This piece closes a story robot's ball-shaped head from below and carries its battery, socket board and front feet. Datum: screen centre on the shell seam; x right, y back, z up. The ball is 226 mm across and 142 mm deep, centred at z 2. It leans back 15° with the datum 90 mm above the table; this piece starts at z -72.5.

- Front shell: posts for 2.9 mm screws, driven from behind, at (±74,-64) with faces at y -10, and (±40,-65) with faces at y -38.4.
- Rear shell: slides forward over the rim. The screws at (±74,-64) hold it too; its screw wells end at y -8.
- Battery tray: 96 × 64 mm, centred at y -4, underside z -80.4; 2.2 mm screws at x ±54, seats z -72.6.
- Socket board: underside z -64.1; 2.2 mm screws at (±29,33.5), 2 mm locating holes at (±29,40). Plugs push forward with up to 35 N at z -61.
- Feet: 10 mm pads, 5.5 mm necks, at x ±42, 31 mm forward on the table.

We build 50,000 a year.

The tray lies parallel to the rim while the floor follows the table, 15° off. Four ribs therefore rise from the sloping floor to a flat bed, inside a low wall with 0.2 mm of play round the tray.

It is an ABS injection moulding with 2.2 mm walls, drawn square to its rim. The four screw lugs stand up into the head, 9 mm wide and 2 mm thick. Their holes run front to back, so one slide pierces all four. The foot pockets are flared, because they lean 15° to the draw.

Plugs load the board's posts. Each screw post has a gusset behind it, which makes the section 11.3 mm deep. If one post took all 35 N, a 1.2 mm rib of that depth would see 35 × 19/25.5 = 26 MPa, which ABS bears. Two 1.9 mm pegs locate the board, and a third post backs it between the sockets.

Short lips at front and rear locate the rim inside the shells. A shallow dish on the right flank holds two vent holes.

The model, in build123d:

```python
"""Base."""

import math
from functools import cache
from build123d import *

LEAN = 15
CENTRE_HEIGHT = 90
FOOT_PROUD = 1.5
WALL = 2.2  # shells and base
PLATE = 1.8  # hidden mouldings
RIB = 1.2
DRAFT = 0.5
FIT = 0.3  # play round what lies in a pocket
LEAD_IN = 0.6
HEAD_R = 113
HEAD_HALF_DEPTH = 71
HEAD_Z = 2
BASE_SEAM = -72.5
VENT_ANGLE, VENT_Y, VENT_DISH, VENT_PITCH, VENT_D, VENT_NUB = 48, -13, (11, 3.4), 8, 1.6, (2, 1.4)
DISH_SINK, DISH_FLARE = 0.7, 55
BASE_BLEND = 15
BASE_LIP_REACH = 52
JOINT_LIP_H = 2  # locating lips
HEEL_X = 46
FRONT_FOOT, REAR_FOOT = (42, -31), (HEEL_X, 56)  # on the floor
FOOT_D = 10
FOOT_H = 2.2
FOOT_PLAY = 0.2
FOOT_NECK_D = 5.5
BIG = dict(d=2.9, head=5.5, high=2.4, pilot=2.3, clear=3.2, boss=5.8)
SMALL = dict(d=2.2, head=4.2, high=1.8, pilot=1.75, clear=2.4, boss=4.4)
BASE_SCREW = (74, -64)
BASE_FRONT_SCREW = (40, -65)
LUG_Y, LUG_T, LUG_W = -9, 2, 9
CELL_L = 92
CELL_W = 60
CELL_T = 6
CELL_Y, CELL_Z, CELL_PLAY, CELL_SWELL = -4, -77.6, 0.5, 0.8
PAD_T = 1
TRAY_WALL = 1.5
TRAY_PLAY = 0.2
CRADLE_RIB_PITCH, CRADLE_WALL_H = 24, 4
RETAINER_SCREW_PITCH = 108
STRIP_Z = -60
JACK_X = (-1.5, 12)
JACK_BODY = (12, 12.2, 5)
PORT_T = 1.6
PORT_SCREW_PITCH = 58
PORT_SCREW_Y = 33.5
PORT_GUSSET = 7.5
PORT_PEG_Y = 40
PORT_PEG_D = 1.9
PORT_PEG_POST = 3
PORT_PEG_H = 3
HEAD = Pos(0, 0, CENTRE_HEIGHT) * Rot(-LEAN, 0, 0)
SOLE = HEAD.inverse() * Pos(0, 0, FOOT_PROUD)
BACK = (0, 1, 0)
DOWN = (0, 0, -1)
ON, UNDER = (Align.CENTER, Align.CENTER, Align.MIN), (Align.CENTER, Align.CENTER, Align.MAX)
SIDES = (-1, 1)
RETAINER_Z = CELL_Z + CELL_T + CELL_SWELL
TRAY_Z = CELL_Z - PAD_T - PLATE
TRAY_SIZE = tuple(size + 2 * (CELL_PLAY + TRAY_WALL) for size in (CELL_L, CELL_W))
CRADLE_FRONT = CELL_Y - TRAY_SIZE[1] / 2 - 2 * TRAY_PLAY
PORT_TOP = STRIP_Z - JACK_BODY[2] / 2
FRONT_FEET, REAR_FEET = ([(s * x, y) for s in SIDES] for x, y in (FRONT_FOOT, REAR_FOOT))
FOOT_NECK_H = FOOT_PROUD + WALL - FOOT_H
PORT_SCREWS = [(s * PORT_SCREW_PITCH / 2, PORT_SCREW_Y) for s in SIDES]
PORT_PEGS = [(x, PORT_PEG_Y) for x, y in PORT_SCREWS]
PORT_PROP = (sum(JACK_X) / 2, PORT_SCREW_Y)
PORT_SEATS = [Pos(x, y, PORT_TOP - PORT_T) for x, y in PORT_SCREWS]
RETAINER_SEATS = [Pos(s * RETAINER_SCREW_PITCH / 2, CELL_Y, RETAINER_Z - PLATE) for s in SIDES]


def spheroid(r, half):
    """A flattened ball about z, with its seam on +x."""
    with BuildPart() as ball:
        with BuildSketch(Plane.XZ):
            with BuildLine():
                Bezier((0, -half), (2 * r, -half), (2 * r, half), (0, half), weights=(3, 1, 1, 3))  # half an ellipse
                Line((0, -half), (0, half))
            make_face()
        revolve(axis=Axis.Z)
    return ball.part


@cache
def head(depth=0):
    """The ball of the head, at this depth under its skin."""
    return Plane((0, 0, HEAD_Z), x_dir=DOWN, z_dir=BACK) * spheroid(HEAD_R - depth, HEAD_HALF_DEPTH - depth)


def on_flank(angle, y):
    """The plane that touches the right flank there, with x along the seam."""
    r, sin, cos = HEAD_R * math.sqrt(1 - (y / HEAD_HALF_DEPTH) ** 2), math.sin(math.radians(angle)), math.cos(math.radians(angle))
    return Plane((r * cos, y, HEAD_Z - r * sin), x_dir=(sin, 0, cos), z_dir=(r * cos / HEAD_R**2, y / HEAD_HALF_DEPTH**2, -r * sin / HEAD_R**2))


def head_section(z, depth):
    """Half width and half depth of the head at height z, at this depth under its skin."""
    share = math.sqrt(1 - ((z - HEAD_Z) / (HEAD_R - depth)) ** 2)
    return (HEAD_R - depth) * share, (HEAD_HALF_DEPTH - depth) * share


@cache
def bowl(depth=0):
    """The head with its sole cut flat and blended."""
    with BuildPart() as solid:
        add(head(depth))
        split(bisect_by=Plane(SOLE).offset(depth))
        fillet(solid.faces().filter_by(GeomType.PLANE).edges(), BASE_BLEND - depth)
    return solid.part


def flare(length, angle=DRAFT):
    return length * math.tan(math.radians(angle))


def boss(screw, length):
    """A drafted boss under z = 0, cored for a tapping screw, with a lead-in."""
    pilot, outer, lead = screw["pilot"] / 2, screw["boss"] / 2, 0.3
    with BuildPart() as post:
        with BuildSketch(Plane.XZ):
            Polygon((pilot + lead, 0), (pilot, -lead), (pilot - flare(length), -length), (outer + flare(length), -length), (outer, 0), align=None)
        revolve(axis=Axis.Z)
    return post.part


def dish(size, sink=DISH_SINK):
    """A shallow oblong hollow under z = 0, with soft sides."""
    with BuildPart() as hollow:
        for z, grow in ((-sink, 0), (2 * sink, 2 * flare(3 * sink, DISH_FLARE))):
            with BuildSketch(Plane.XY.offset(z)):
                RectangleRounded(size[0] + grow, size[1] + grow, 0.4 * (size[1] + grow))
        loft()
    return hollow.part


def lug(length):
    """A drafted tongue with its chamfered end about the origin; it runs to -z, and its hole along y."""
    with BuildPart() as tongue:
        with BuildSketch(Plane.XY.offset(-length)):
            Rectangle(LUG_W + 2 * flare(length), LUG_T + 2 * flare(length))
        extrude(amount=length + LUG_W / 2, taper=DRAFT)
        chamfer(tongue.edges().group_by(Axis.Z)[-1].sort_by(SortBy.LENGTH)[:2], LUG_W / 4)
        Cylinder(BIG["clear"] / 2, 2 * LUG_T, rotation=(90, 0, 0), mode=Mode.SUBTRACT)
    return tongue.part


def foot_seats(feet):
    """A pocket for each foot's pad and a hole for its neck, both flared to draw from the leaning mould and to lead the barb in."""
    pad, neck = FOOT_D / 2 + FOOT_PLAY, FOOT_NECK_D / 2
    with BuildPart() as seats:
        with Locations([SOLE * Pos(x, y, FOOT_H - FOOT_PROUD) for x, y in feet]):
            Cone(pad + flare(FOOT_H, LEAN + 5), pad, FOOT_H, align=UNDER)
            Cone(neck + flare(FOOT_NECK_H, LEAN + 2), neck - flare(FIT, LEAN + 2), FOOT_NECK_H + FIT, align=ON)
    return seats.part


def joint_lip(seam, way, reach):
    """Front and rear lips that stand from a seam inside the shells, each on a foot that runs back into its wall."""
    wide, deep = (size - FIT for size in head_section(seam, WALL))
    with BuildPart() as lips:
        with BuildSketch(Plane.XY.offset(seam)):
            Ellipse(wide + 2 * WALL, deep + 2 * WALL)
        extrude(amount=-way * 2 * WALL)
        with BuildSketch(Plane.XY.offset(seam)):
            Ellipse(wide, deep)
        extrude(amount=way * JOINT_LIP_H)
        for rise, grow in ((-3 * WALL, -flare(3 * WALL, 1)), (3 * WALL, flare(3 * WALL, 1))):
            with BuildSketch(Plane.XY.offset(seam + way * rise)):
                Ellipse(wide - RIB + grow, deep - RIB + grow)
        loft(mode=Mode.SUBTRACT)
        with BuildSketch(Plane.XY.offset(seam - way * 3 * WALL)):
            Rectangle(2 * reach, 3 * HEAD_HALF_DEPTH)
        extrude(amount=way * 6 * WALL, taper=3, mode=Mode.INTERSECT)
    return lips.part


bay = [size + 2 * TRAY_PLAY for size in TRAY_SIZE]
with BuildPart() as inside:
    with BuildSketch(Plane.XY.offset(TRAY_Z + CRADLE_WALL_H)):
        with Locations((0, CELL_Y)):
            Rectangle(bay[0] + 2 * RIB, bay[1] + 2 * RIB)
    extrude(amount=-26, taper=-DRAFT)
    with BuildSketch(Plane.XY.offset(TRAY_Z + CRADLE_WALL_H)):
        with Locations((0, CELL_Y)):
            Rectangle(*bay)
    extrude(amount=-26, taper=DRAFT, mode=Mode.SUBTRACT)
    with BuildSketch(Plane.XY.offset(TRAY_Z)):
        with Locations((0, CELL_Y)), GridLocations(CRADLE_RIB_PITCH, 0, 4, 1):
            Rectangle(RIB, bay[1] + RIB / 2)
    extrude(amount=-21, taper=-DRAFT)
    with Locations(RETAINER_SEATS + PORT_SEATS):
        add(boss(SMALL, 24))
    with Locations((*PORT_PROP, PORT_TOP - PORT_T)):  # backs the port board between the jacks
        add(boss(SMALL, 24))
    with BuildSketch(Plane.XY.offset(PORT_TOP - PORT_T)):  # gussets that take the push of a plug
        with Locations([(x, y + SMALL["boss"] / 2 - 0.6) for x, y in (*PORT_SCREWS, PORT_PROP)]):
            Rectangle(RIB, PORT_GUSSET, align=(Align.CENTER, Align.MIN))
    extrude(amount=-24, taper=-DRAFT)
    with Locations([(x, y, PORT_TOP - PORT_T) for x, y in PORT_PEGS]):  # pegs that locate the port board
        Cone(PORT_PEG_POST / 2 + flare(24), PORT_PEG_POST / 2, 24, align=UNDER)
        Cylinder(PORT_PEG_D / 2, PORT_PEG_H, align=ON)
    chamfer(inside.edges().group_by(Axis.Z)[-1], LEAD_IN / 2)
    with Locations([(s * BASE_SCREW[0], LUG_Y, BASE_SCREW[1]) for s in SIDES] + [(s * BASE_FRONT_SCREW[0], CRADLE_FRONT - LUG_T / 2, BASE_FRONT_SCREW[1]) for s in SIDES]):
        add(lug(26))
    add(joint_lip(BASE_SEAM, 1, BASE_LIP_REACH))
    add(bowl(WALL / 2), mode=Mode.INTERSECT)
with BuildPart() as base:
    add(bowl())
    add(bowl(WALL), mode=Mode.SUBTRACT)
    split(bisect_by=Plane.XY.offset(BASE_SEAM), keep=Keep.BOTTOM)
    add(inside.part)
    add(foot_seats(FRONT_FEET), mode=Mode.SUBTRACT)
    vent = on_flank(VENT_ANGLE, VENT_Y)
    with Locations(vent):
        add(dish(VENT_DISH), mode=Mode.SUBTRACT)
    with Locations(Location(vent) * Pos(0, 0, -DISH_SINK / 2) * Rot(180, 0, 0)):  # the nub between the two holes
        add(dish(VENT_NUB, 0.6 * DISH_SINK))
    with Locations([vent.from_local_coords((s * VENT_PITCH / 2, 0, -DISH_SINK)) for s in SIDES]):
        Cylinder(VENT_D / 2, 3 * WALL, mode=Mode.SUBTRACT)

result = base.part
```
